The shoulder joint of a wearable sensing sleeve must stop at 170° each way from its middle position. The fixed ring already has a stop tooth; design the turning half of the stop, two a year.

It sits on the end of a nylon tube. That end face is zero, positive toward the fixed ring, in mm, and all radii are from the joint's axis.
- The tube's end face reaches radius 98.9. A lip of radius 90.9 stands up from it, with one slot 5.2 wide cut through. In the joint's middle position the slot lies 180° round the axis from the fixed ring's tooth.
- Inside the lip, a metal ring of radius 88.9 turns with the tube.
- The fixed ring's face is at 3.5. Its aluminium tooth stands from 3.5 back to 0.5, between radii 95.6 and 98.1, and spans 10°.

With his arm hanging straight, the operator can push 150 N at 0.57 m from the axis. The angle must be right without measuring at assembly.

The tooth spans 10° and the joint must turn 340°, so a lug of 10° fills the rest of the circle exactly. Nylon would bruise under it: the push is 150 × 0.57 m = 86 N·m, or about 880 N at the tooth, on some 6 mm² of contact. That is about 140 MPa, so the lug is 7075-T6.

All of it is one flat profile, laser cut from 3.04 mm sheet. It stays 0.46 mm clear of the fixed ring's face. The band runs from radius 91.1 to 94.7, which passes 0.9 mm inside the tooth, and only the lug reaches out to 98.6.

A 5 mm tab on the inside drops into the lip's slot and sets the angle. It can't carry the load, since it would press on the nylon with well over 100 MPa. The bond under the band does that: 2,100 mm² at about 0.4 MPa on average. The push comes in at the lug, though, and the thin band spreads it only some 40 mm to each side. With the lug that is about 400 mm², at about 2 MPa. So the nylon is roughened, and the glue is an epoxy that holds at least 5 MPa on it.

CAD program (FreeCAD, mm):

```python
"""Scye stop ring."""

import math
import FreeCAD as App
import Part
from FreeCAD import Vector

LIMIT = 170  # each way from straight
LIP = 2  # from the metal ring's radius to the outside of the tube's lip; also the tab's drawn length
SLEEVE_BORES = (177.8, 152.4, 120.65, 152.4, 114.3, 114.3, 88.9)
BOND = 0.2
REBATE_R = 5.8
LUG_R = 9.7
STOP_RING_T = 3.04
STOP_TAB_W, STOP_TAB_R = 5, 0.6  # keys the stop ring to its tube
STOP_HALF = (180 - LIMIT) / 2


def polar(r, angle):
    return r * math.cos(math.radians(angle)), r * math.sin(math.radians(angle))


def sector(inside, outside, z, turn):
    """The plan of a stop tooth or lug."""
    angles = (turn - STOP_HALF, turn, turn + STOP_HALF)
    a, b, c = [Vector(*polar(inside, angle), z) for angle in angles]
    d, e, f = [Vector(*polar(outside, angle), z) for angle in angles]
    edges = [
        Part.LineSegment(a, d).toShape(),
        Part.Arc(d, e, f).toShape(),
        Part.LineSegment(f, c).toShape(),
        Part.Arc(c, b, a).toShape(),
    ]
    return Part.Face(Part.Wire(edges))


bore = SLEEVE_BORES[0]

r = bore / 2
stop = Part.makeCylinder(r + REBATE_R, STOP_RING_T)
stop = stop.fuse(sector(r, r + LUG_R, 0, 0).extrude(Vector(0, 0, STOP_RING_T)))
stop = stop.cut(Part.makeCylinder(r + LIP + BOND, STOP_RING_T))
tab = Part.makeBox(LIP, STOP_TAB_W, STOP_RING_T, Vector(r + STOP_TAB_R, -STOP_TAB_W / 2, 0))
stop = stop.fuse(tab).removeSplitter()

result = stop
Part.show(result)
```
